A pinion drives a valve's lead screw through this part, made 300 times a year in a shop without a hardening furnace. Heights are from the bearing's inner ring on which it stands, 20 to 30.2 mm in diameter: a fixed plate with a 42 mm hole reaches up to 14 mm; the screw's 12 mm shaft ends at 16.5 mm and continues as an M10 thread to 31 mm; a 4 mm wide key stands 1.5 mm proud of it from 3.5 to 15.5 mm; the pinion, 32 teeth of module 1.5 and 20°, spans 15 to 28 mm, with its axis 60 mm away; and a sheet cover lies at 32 mm. An M10 lock nut, 16 mm across flats and 11.4 mm high, must clamp it to the ring, and a forced handwheel puts 10 N·m on the pinion.

The centres fix the teeth: 2 × 60/1.5 − 32 = 48. At 10 N·m the pinion pushes with 10/0.024 = 417 N. On a 10 mm face that bends a tooth with about 417/(10 × 1.5 × 0.4) = 70 MPa, so C45 serves unhardened, and the teeth are hobbed in a turned blank.

The teeth lie from 16 to 26 mm, 2 mm above the plate and wholly within the pinion's width. A 30 mm hub reaches down through the plate's hole and stands on the inner ring alone.

On top of the gear, the lock nut would reach 26 + 11.4 = 37.4 mm and strike the cover. It therefore sits in a 25 mm pocket with its floor at 18.5 mm, and ends 2.1 mm below the cover. That floor is 2 mm above the shaft's end, so the nut clamps the gear.

A broached keyway takes the 15 N·m: 2.5 kN on 8 × 1.84 mm, or 170 MPa.

CAD program (CadQuery, mm):

```python
"""Gear."""

from math import acos, cos, pi, radians, sin, tan
import cadquery as cq

GEAR_BORE = 12
GEAR_H = 26
GEAR_HUB_D, GEAR_POCKET_D, GEAR_NUT_AT = 30, 25, 18.5
KEY_W = 4
KEYWAY = 1.8
MODULE = 1.5
GEAR_TEETH = 48
BACKLASH = 0.1
GEAR_W = 10


def keyway(width, reach, length):
    """A slot beside the z axis, toward +x, cut that length each way from z = 0."""
    return cq.Workplane("XY").box(reach, width, 2 * length, centered=(False, True, True))


def toothed(plane, teeth):
    """Outline of an involute spur gear, 20 degrees, with a tooth on +x."""
    pitch = MODULE * teeth / 2
    base, root, tip = pitch * cos(radians(20)), pitch - 1.25 * MODULE, pitch + MODULE

    def flank(r, side, turn):
        a = acos(min(1, base / r))
        half = (pi * MODULE / 2 - BACKLASH) / (2 * pitch) + tan(radians(20)) - radians(20) - tan(a) + a
        return r * cos(turn + side * half), r * sin(turn + side * half)

    step = 2 * pi / teeth
    outline = plane.moveTo(*flank(root, -1, 0))
    for i in range(teeth):
        turn = i * step
        middle = turn + step / 2
        outline = (
            outline.threePointArc(flank(pitch, -1, turn), flank(tip, -1, turn))
            .lineTo(*flank(tip, 1, turn))
            .threePointArc(flank(pitch, 1, turn), flank(root, 1, turn))
            .threePointArc((root * cos(middle), root * sin(middle)), flank(root, -1, turn + step))
        )
    return outline.close()


rim = toothed(cq.Workplane("XY", origin=(0, 0, GEAR_H - GEAR_W)), GEAR_TEETH).extrude(GEAR_W)

result = (
    cq.Workplane("XY")
    .circle(GEAR_HUB_D / 2)
    .extrude(GEAR_H)
    .union(rim)
    .faces(">Z")
    .workplane(origin=(0, 0, GEAR_H))
    .cboreHole(GEAR_BORE, GEAR_POCKET_D, GEAR_H - GEAR_NUT_AT)
    .cut(keyway(KEY_W, GEAR_BORE / 2 + KEYWAY, GEAR_H))
)
```
